This link spans a breaker inside a switch box and joins its toggle to two handle stations. Heights are from its axis, widths from the breaker's middle, x toward the crank.
- Near side: hub face at 149.3, M5 screws at x = ±12, and on the axis an M6 handle screw, whose tip can stand 0.7 past the face. Far side: journal face at 141, M6 bolt on the axis.
- Breaker: 105 wide, top at 50.5, toggle tip at 72. Cover at 85.5, floor at -49.5.
- The toggle's fork has its top at 74 and two M4 screws, 18 and 58 toward the far side. It needs 2 mm of setting each way along x.
- The crank's nose, 12 high, crosses the far side at x = 138, 5 up at mid-throw.
- Travel: 14 degrees each way, plus 2 past ON (toward the crank) and 5 past OFF.
- At OFF an 8 mm strut, 74 from the axis and 31 degrees from vertical toward the crank, must be able to block it.
- Torque 24 N m; 2,000 yearly.

Torque enters at one wall and may leave at the other, so the bar over the breaker is sized to carry all 24 N m in twist. The fork's slots leave 31.5 mm of its 40 mm width. In 4 mm plate that gives 3 x 24,150 / (31.5 x 4²) = 144 MPa in shear. S235 yields in shear at about 136 MPa and S355 at 205, hence S355. At 3 mm the stress would be 256.

The yoke is one laser-cut blank with two bends of 8 mm inside radius, zinc plated. The bar's underside is at 74, 2 mm over the toggle's tip.

The far leg carries an arm with a 20 x 14 slot, long enough for the nose to slide as the arm tilts. The arm lies 5 mm above the axis, like the nose. Level with the axis, its end would strike the floor past ON.

A stepped tooth on the near leg meets the strut's end square on. The fork's two slots give the 2 mm of setting each way.

CAD program (OpenSCAD, mm):

```openscad
// Yoke, at mid-throw. Its axis is z, which points out of the near side; y is up.
// z = 0 is the near wall's outside, 155 from the breaker's middle.

$fn = 96;
eps = 0.01;

STRAP = 2.5;
CLEAR_4 = 4.5;  // clearance holes
CLEAR_6 = 6.6;
BOX_W = 310;
YOKE_X = 330;
AXIS_Z = 51;
THROW = 14;  // each side of upright
HUB_SCREWS = 24;
HUB_HOLE = 5.2;
PLAY = 0.2;
THRUST_T = 1.5;
LEVER_IN = STRAP + 2 * THRUST_T + PLAY;  // from a wall's outside to the levers behind it
YOKE_T = 4;
YOKE_W = 40;
YOKE_R = 74;
YOKE_FAR_Y = 139;
FORK_SCREWS = [18, 58];
FORK_SET = 2;
ARM_L = 138;
ARM_END_W = 22;
ARM_SLOT_L = 20;
ARM_UP = 5;  // the arm stands above the axis, to clear the floor past ON
NOSE_D = 12;
NOSE_R = ARM_L / cos(THROW);
STUD_AT = [414, 87];
TOOTH_R = 74;
TOOTH_W = 12;
STRUT_W = 8;
STUD_DX = STUD_AT[0] - YOKE_X;
STUD_DZ = STUD_AT[1] - AXIS_Z;
TOOTH_ANGLE = atan2(STUD_DX, STUD_DZ) - acos(TOOTH_R / norm([STUD_DX, STUD_DZ]));

near = -LEVER_IN - YOKE_T / 2;
far = -BOX_W / 2 - YOKE_FAR_Y;
top = YOKE_R + YOKE_T / 2;

// Rectangle between two corners, with its right-hand corners rounded.
module round_ended(low, high, r) {
    hull() {
        translate(low) square([1, high[1] - low[1]]);
        for (y = [low[1] + r, high[1] - r])
            translate([high[0] - r, y]) circle(r);
    }
}

// Section of the U-shaped sheet, t thick, with inside radius r.
module bent(t, r) {
    difference() {
        round_ended([0, far - t / 2], [top + t / 2, near + t / 2], r + t);
        round_ended([-eps, far + t / 2], [top - t / 2, near - t / 2], r);
    }
}

module rounded_rectangle(l, w, r) {
    offset(r = r) square([l - 2 * r, w - 2 * r], center = true);
}

// near leg, with the tooth and ledge for the interlock lever
module near_leg() {
    low = TOOTH_R - STRUT_W / 2;
    high = TOOTH_R + STRUT_W / 2;
    circle(YOKE_W / 2);
    rotate(-TOOTH_ANGLE - THROW)
        polygon([
            [-TOOTH_W, 0], [TOOTH_W, 0], [TOOTH_W, low],
            [0, low], [0, high], [-TOOTH_W, high]
        ]);
}

// far leg, with the slotted arm for the crank's nose
module far_leg() {
    slot = NOSE_D + 2;
    difference() {
        union() {
            circle(YOKE_W / 2);
            polygon([
                [0, -YOKE_W / 2], [ARM_L, ARM_UP - ARM_END_W / 2],
                [ARM_L, ARM_UP + ARM_END_W / 2], [0, YOKE_W / 2]
            ]);
            translate([NOSE_R, ARM_UP])
                rounded_rectangle(ARM_SLOT_L + ARM_END_W - slot, ARM_END_W, 4);
        }
        translate([NOSE_R, ARM_UP])
            rounded_rectangle(ARM_SLOT_L, slot, 0.5);
    }
}

difference() {
    union() {
        rotate([90, 0, 90])
            linear_extrude(YOKE_W, center = true)
                bent(YOKE_T, 2 * YOKE_T);
        translate([0, 0, near])
            linear_extrude(YOKE_T, center = true) near_leg();
        translate([0, 0, far])
            linear_extrude(YOKE_T, center = true) far_leg();
    }

    translate([0, 0, far - YOKE_T])
        cylinder(d = CLEAR_6, h = near - far + 2 * YOKE_T);

    for (x = [-HUB_SCREWS / 2, HUB_SCREWS / 2])
        translate([x, 0, near])
            cylinder(d = HUB_HOLE, h = 2 * YOKE_T, center = true);

    // slots for the fork's screws
    for (y = FORK_SCREWS)
        translate([0, top, -BOX_W / 2 - y])
            rotate([90, 0, 0])
                linear_extrude(YOKE_T + 2 * eps, center = true)
                    hull()
                        for (x = [-FORK_SET, FORK_SET])
                            translate([x, 0]) circle(d = CLEAR_4);
}
```
